- The rolling part of a wallpaper seam roller. It must press to within 1 mm of an inside corner and leave no marks.
- Number needed: 4,000 a year.
- Datum: the rim at the bracket end, 1.5 mm clear of the bracket's arm.
- Two ball bearings, 22 mm outside and 7 mm wide, at 2.5 to 9.5 mm and 24.5 to 31.5 mm. Their outer rings turn with the drum and need 0 to 0.03 mm of tightness. Their shields reach out to 19.4 mm diameter and must not be touched.
- A loose sleeve, 19.5 mm across, lies between the bearings and must stay roughly central while the axle is out.
- A lock nut reaches 38.5 mm and the axle's tip 39.5 mm. Both must stay inside, with room for a 10 mm socket.
- The 22 mm handle must clear the wall when laid flat; the tool must enter a 30 mm gap.
- Force: 50 N anywhere, 150 N at the middle. Wet paste.

Stainless 304 stands up to the paste and keeps a hard, smooth face. The drum is turned and bored from thick tube.

Its diameter follows from the bearings: 22 mm plus about 1 mm of wall each side gives 24 mm, which clears the handle and fits the gap easily. The length is 40 mm, just enough to cover the axle's tip.

The seats are bored to 21.98 mm, one from each end. Between them a land of 20 mm bore and 15 mm length gives each outer ring its own shoulder. It clears the shields and lets the sleeve drop by only 0.25 mm.

Outside the seats the bore opens to 22.1 mm, so a bearing slides in freely before the press begins. At the free end this mouth is 8.5 mm deep and takes nut and socket. Both outer rims have a 0.3 mm radius, small enough for the corner and without a sharp edge to cut the paper.

The model, in FreeCAD:

```python
"""Drum."""

import FreeCAD as App
import Part
from FreeCAD import Vector

BEARING_D = 22
BEARING_W = 7
DRUM_D = 24
DRUM_L, RIM_R = 40, 0.3
MOUTH_D, MOUTH_DEPTH, LEAD_IN = 22.1, 8.5, 0.2
SEAT_D = BEARING_D - 0.02  # N7 seat for the 627 bearings
LAND_D = 20  # each outer ring is pressed home on one shoulder of this land
BEARING_SUNK = 2.5  # at the bracket end
LAND_FROM = BEARING_SUNK + BEARING_W
LAND_TO = DRUM_L - MOUTH_DEPTH - BEARING_W

mouth = DRUM_L - MOUTH_DEPTH
wall = [
    (DRUM_D / 2, 0), (DRUM_D / 2, DRUM_L),
    (MOUTH_D / 2 + LEAD_IN, DRUM_L), (MOUTH_D / 2, DRUM_L - LEAD_IN), (MOUTH_D / 2, mouth + LEAD_IN),
    (SEAT_D / 2, mouth), (SEAT_D / 2, LAND_TO), (LAND_D / 2, LAND_TO),
    (LAND_D / 2, LAND_FROM), (SEAT_D / 2, LAND_FROM), (SEAT_D / 2, BEARING_SUNK),
    (MOUTH_D / 2, BEARING_SUNK - LEAD_IN), (MOUTH_D / 2, LEAD_IN), (MOUTH_D / 2 + LEAD_IN, 0),
]
profile = Part.makePolygon([Vector(r, 0, z) for r, z in wall + wall[:1]])
drum = Part.Face(profile).revolve(Vector(0, 0, 0), Vector(0, 0, 1), 360)
rims = [
    e for e in drum.Edges
    if isinstance(e.Curve, Part.Circle) and abs(e.Curve.Radius - DRUM_D / 2) < 1e-6
]
drum = drum.makeFillet(RIM_R, rims)

result = drum
Part.show(result)
```
